Leads run along the right flank of a robot's cast forearm, and this flank needs a removable cover that completes the forearm's shape. Let x run along the forearm from the elbow axis. The casting is cut flat 46 mm from the middle plane, from x = 146 mm forward. The outer surface should carry on the casting's own: up to 59 mm from the middle, with a half height of 51 mm at x = 146 and 40 mm at x = 290, closing in a round end at x = 329. M3 threads, 6 mm deep, lie at x = 203, 41 mm above and below the centre line, and at x = 272, 33 mm above and below. Leads and a screw head stand up to 9 mm out of the flat. Two cable mounts, 25 mm square, will be glued on outside. Indoor use; 200 a year.

The outside is a flowing surface with a round end, and the load is only a few tied cables. A mould for 200 pieces a year would weigh on the price, so I sinter the cover from PA12 powder, which needs no tool and no draft, and paint it to match the casting.

The wall is 2.5 mm. With the outside at 59 mm, that leaves 10.5 mm of depth over the flat, enough for leads that stand 9 mm high. Where the round end slopes in, the wall thins to roughly 1.5 mm, which still sinters soundly in PA12. The broad flank is nearly flat, so the glued mounts sit well.

Each screw passes through a solid pillar 11 mm across, which stands on the casting and keeps the shell from being pulled in. The heads lie in 6.4 mm wells, 3 mm above the flat, so an M3 × 8 screw gets 5 mm of thread. The threads lie where the flank rounds over, so the wells are open toward the edge, and there the heads at x = 203 stand up to 2 mm out of the surface. The rear edge starts 0.4 mm clear of the casting's step. A groove 0.8 mm wide and deep marks off the round end.

The part in CadQuery (millimetres):

```python
"""Cable cover."""

import math
import cadquery as cq

draft = 1.2
screw_clear = 3.4
small_wall = 2.5
FOREARM = [(75, 47.5, 47.5, 2), (95, 50, 47.5, 2.6), (120, 51, 48, 3.6), (142, 51, 51, 4.2), (178, 51, 59, 5), (215, 49.5, 59, 5),
           (255, 45, 59, 5), (290, 40, 59, 5), (305, 37, 59, 5), (316, 30, 58, 5), (324, 21, 54, 4.5), (329, 9, 44, 4)]
forearm_side = 46
forearm_cover_x = 146
forearm_screws = [(x, side * z) for x, z in ((203, 41), (272, 33)) for side in (-1, 1)]
belt_hood_y = 70
cover_seam_x, cover_seam = 265, 0.8


def at_y(y):
    """The workplane that faces +Y at y; its local axes are Z and X."""
    return cq.Workplane("ZX", origin=(0, y, 0))


def oval(x, high, wide, n):
    """The section across X at x, by its half sizes; both sides lean in from y = 0 by twice the draft."""
    edges, lean = [], wide * math.tan(math.radians(2 * draft))
    for side in (1, -1):
        turns = [k * math.pi / 400 for k in range(401)]
        rise = [math.sin(t) ** (2 / n) if 0 < k < 400 else 0 for k, t in enumerate(turns)]
        fine = [cq.Vector(x, side * wide * r, (high - lean * r) * math.copysign(abs(math.cos(t)) ** (2 / n), math.cos(t)))
                for t, r in zip(turns, rise)]
        run = [0]
        for a, b in zip(fine, fine[1:]):
            run.append(run[-1] + (b - a).Length)
        points = [fine[0]]
        for k in range(1, 12):
            s = run[-1] * k / 12
            i = sum(r <= s for r in run) - 1
            points.append(fine[i] + (fine[i + 1] - fine[i]) * ((s - run[i]) / (run[i + 1] - run[i])))
        points.append(fine[-1])
        ways = [cq.Vector(0, way * side * wide, -lean).normalized() * (run[-1] / 12) for way in (1, -1)]
        edges.append(cq.Edge.makeSpline(points, tangents=ways, parameters=list(range(13)), scale=False))
    return cq.Wire.assembleEdges(edges)


def flowing(rows, wall=0, count=24):
    """A loft through rows of ovals, taken at even steps on curves that never overshoot them; with wall, the room inside."""
    rows = [(min(x, rows[-1][0] - wall), high - wall, wide - wall, n) for x, high, wide, n in rows]
    steps = [math.hypot(b[0] - a[0], max(abs(b[1] - a[1]), abs(b[2] - a[2]))) for a, b in zip(rows, rows[1:])]
    rates = [[(v - u) / h for u, v in zip(a, b)] for a, b, h in zip(rows, rows[1:], steps)]
    slopes = [rates[0], *([2 * p * q / (p + q) if p * q > 0 else 0 for p, q in zip(a, b)] for a, b in zip(rates, rates[1:])), rates[-1]]
    sections = []
    for i in range(count):
        s, k = i * sum(steps) / (count - 1), 0
        while k < len(steps) - 1 and s > steps[k]:
            s, k = s - steps[k], k + 1
        t, h = s / steps[k], steps[k]
        sections.append(oval(*((1 + 2 * t) * (1 - t) ** 2 * a + t * (1 - t) ** 2 * h * p + t * t * (3 - 2 * t) * b + t * t * (t - 1) * h * q
                               for a, b, p, q in zip(rows[k], rows[k + 1], slopes[k], slopes[k + 1]))))
    return cq.Workplane(obj=cq.Solid.makeLoft(sections))


def flank(wall=0):
    """The forearm's own left flank, from the cover's rear edge forward, mirrored to the right at the end; with wall, the room inside."""
    block = (
        at_y(forearm_side - bool(wall))
        .center(0, forearm_cover_x + (wall or 0.4) + 110)
        .rect(120, 220)
        .extrude(20)
    )
    return flowing(FOREARM, wall).intersect(block)


def forearm_cover(spots):
    spots = [(z, x) for x, z in spots]
    bosses = at_y(forearm_side - 2).pushPoints(spots).circle(11 / 2).extrude(30)
    hollow = flank(small_wall).cut(bosses)
    return (
        flank()
        .cut(hollow)
        .copyWorkplane(at_y(belt_hood_y))
        .pushPoints(spots)
        .cboreHole(screw_clear, 2 * 3.2, belt_hood_y - forearm_side - 3)
    )


# it parts the cheek from its round end
seam = (
    cq.Workplane("YZ", origin=(cover_seam_x, 0, 0))
    .rect(150, 150)
    .extrude(cover_seam)
    .cut(flowing(FOREARM, cover_seam))
)
cover = forearm_cover(forearm_screws).mirror("XZ").cut(seam)

result = cover
```
